Each of the two outlets under a drone's 10 litre spray tank needs a closure that holds a thimble filter in place and leads the liquid to a suction hose; that makes 2,000 a year. The tank's neck has a 30 mm thread of 2 mm pitch, 12 mm long from its mouth to a weld flange, and an 18 mm bore; the filter's rubber flange, 27.6 mm across and 2 mm thick, lies on the mouth and seals at 1.6 mm, and the hose elbow has a G1/4 stud 7 mm long. Growers unscrew it by hand to rinse the filter, in gloves, with pesticide about.

A gloved hand and farm chemicals set the terms. Polypropylene bears the chemicals, and the cap is moulded with both threads cut afterwards, which spares the mould an unscrewing core.

The skirt is 13 mm deep. With the filter flange squeezed to 1.6 mm it reaches 11.4 mm along the neck and stops 0.6 mm short of the weld flange, so the rubber always meets the crown first. A plain recess 28 mm across, next to the crown, centres the filter's flange.

Ten round ribs give the glove its grip, and bring the cap to 40 mm across. The crown is 3 mm thick, too little for a pipe thread, so a 20 mm boss raises it to 8 mm. That takes the whole 7 mm stud and leaves more than 3 mm of wall round the thread.

CAD program (OpenSCAD, mm):

```openscad
// Sump cap.

$fn = 96;

G14_D = 13.16;
SUMP_D = 30;
SUMP_PITCH = 2;

SUMP_CAP_H = 13;
OUTLET_H = 8;
SEAL_LAND = 1.2;

eps = 0.01;

// Round boss from one height up to another, narrowing by its draft.
module post(diameter, start, end, draft = 0) {
    translate([0, 0, start])
        cylinder(h = end - start, r1 = diameter / 2, r2 = diameter / 2 - (end - start) * tan(draft));
}

// A ribbed cap, mouth down, with the inside of its crown on z = 0; its thread is cut, not moulded.
module screw_cap(thread, pitch, depth, ribs) {
    r = thread / 2;
    core = (thread - pitch) / 2;

    rotate_extrude()
        polygon([
            [0, 0],
            [core, 0],
            [core, -SEAL_LAND],
            [r, -SEAL_LAND],
            [r, 0.8 - depth],
            [r + 0.8, -depth],
            [r + 3.2, -depth],
            [r + 2.8, 1.6],
            [r + 1.4, 3],
            [0, 3]
        ]);

    for (k = [0 : ribs - 1])
        rotate([0, 0, 360 * k / ribs])
            translate([thread / 2 + 3, 0, 0])
                post(4, -depth, 0.5, 1.5);
}

difference() {
    union() {
        screw_cap(SUMP_D, SUMP_PITCH, SUMP_CAP_H, 10);
        post(20, 3, OUTLET_H, 2);
    }
    post(G14_D, -eps, OUTLET_H + eps);
}
```
